Close the wiring hatch of a motor's connector box, and let two cables in. Datum: motor axis and flange face.

- The box's left side is upright, 51.5 mm left of the axis. At 12.5 mm below the axis it turns inward by 39°, round a corner of 3 mm radius, and slopes down to 34 mm below. The box is 63 mm long, and the flange bounds it at one end.
- The hatch runs from 11 mm above the axis to 25 mm below, and from 9.5 to 51.5 mm off the flange. It reaches round the corner.
- M2.5 threads stand 6 mm below the axis, 4.5 and 56.5 mm off the flange.
- Two 4 mm cables enter through the slope, 33 and 45 mm off the flange. They arrive with plugs already fitted. Each has a rubber grommet for a 7 mm hole in 1.5 mm sheet, with a 10 mm flange.

Someone may tug a cable; a tie behind its grommet passes the pull to this piece. Dry room, 150 a year.

The cables come with their plugs on, so they cannot be threaded through round holes. Each passes a keyhole instead: a 7 mm hole for the grommet, with a 4.5 mm throat that runs out to the lid's lower edge. The cable is laid in from there and the grommet then seats in the round part. At 12 mm apart, the grommets' flanges stay 2 mm clear of each other.

The grommets ask for 1.5 mm sheet. In 5052, which folds well, the lid is laser-cut, bent once by 39° and anodised. The inner radius equals the sheet's thickness.

One fold lets a single piece cover both the side and the slope. The upper edge ends 13 mm above the axis, 2 mm past the hatch. The length of 62.7 mm leaves 0.3 mm to the flange, so the lid drops in without rubbing. Two screws on the upright side hold it, beyond the hatch's ends.

The model, in CadQuery:

```python
"""Hatch lid. From the flange face, z runs along the motor axis toward the motor; y points up and -x to the left."""

from math import atan2, cos, degrees, radians, sin, tan
import cadquery as cq

CLEARANCE = {2.5: 2.9, 3: 3.4, 4: 4.5, 5: 5.5, 6: 6.6}
SIDES = (-1, 1)
FLANGE_HALF = 34
FLANGE_LEFT = -53
HOUSING_L, FACET_TOP_X, FACET_SIDE_Y = 63, -36, 13
HATCH_LID_T, HATCH_LID_GAP, HATCH_SCREWS = 1.5, 0.3, [(s * 26, -6) for s in SIDES]
GROMMET_Z = (33, 45)
GROMMET_RISE = 3.5
GROMMET_HOLE = 7
GROMMET_THROAT = 4.5
BOARD_Z = 30.5
HATCH_X = FLANGE_LEFT + HATCH_LID_T
FACET_ANGLE = degrees(atan2(FLANGE_HALF - FACET_SIDE_Y, FACET_TOP_X - FLANGE_LEFT))


def left(x, z):
    """A face that looks toward -x; its own x runs along the motor."""
    return cq.Plane(origin=(x, 0, z), xDir=(0, 0, 1), normal=(-1, 0, 0))


def facet(way, z):
    """The box's upper slope (1), or the lid's outer face over the lower slope (-1)."""
    middle = ((FLANGE_LEFT + FACET_TOP_X) / 2, way * (FLANGE_HALF + FACET_SIDE_Y) / 2, z)
    normal = (-sin(radians(FACET_ANGLE)), way * cos(radians(FACET_ANGLE)), 0)
    return cq.Plane(origin=middle, xDir=(0, 0, 1), normal=normal)


HATCH_BEND = 90 - FACET_ANGLE
HATCH_KNEE = (HATCH_X, HATCH_LID_T * tan(radians(HATCH_BEND / 2)) - FACET_SIDE_Y)

t, a = HATCH_LID_T, radians(FACET_ANGLE)
knee = (FLANGE_LEFT, -FACET_SIDE_Y)
mid_z = (HATCH_LID_GAP + HOUSING_L) / 2
lid = (
    cq.Workplane("XY", origin=(0, 0, HATCH_LID_GAP))
    .polyline([
        (FLANGE_LEFT, FACET_SIDE_Y), knee, (FACET_TOP_X, -FLANGE_HALF),
        (FACET_TOP_X + t * sin(a), t * cos(a) - FLANGE_HALF),
        HATCH_KNEE, (HATCH_X, FACET_SIDE_Y),
    ])
    .close()
    .extrude(HOUSING_L - HATCH_LID_GAP)
    .edges(cq.selectors.NearestToPointSelector((*HATCH_KNEE, mid_z)))
    .fillet(t)
    .edges(cq.selectors.NearestToPointSelector((*knee, mid_z)))
    .fillet(2 * t)
)

# keyholes, so that the cables keep their plugs
grommets = (
    cq.Workplane(facet(-1, 0))
    .pushPoints([(z, GROMMET_RISE) for z in GROMMET_Z])
    .circle(GROMMET_HOLE / 2)
    .extrude(-t)
)
throats = (
    cq.Workplane(facet(-1, 0))
    .pushPoints([(z, GROMMET_RISE - FLANGE_HALF / 2) for z in GROMMET_Z])
    .rect(GROMMET_THROAT, FLANGE_HALF)
    .extrude(-t)
)
screws = (
    cq.Workplane(left(FLANGE_LEFT, BOARD_Z))
    .pushPoints(HATCH_SCREWS)
    .circle(CLEARANCE[2.5] / 2)
    .extrude(-t)
)

result = lid.cut(grommets).cut(throats).cut(screws)
```
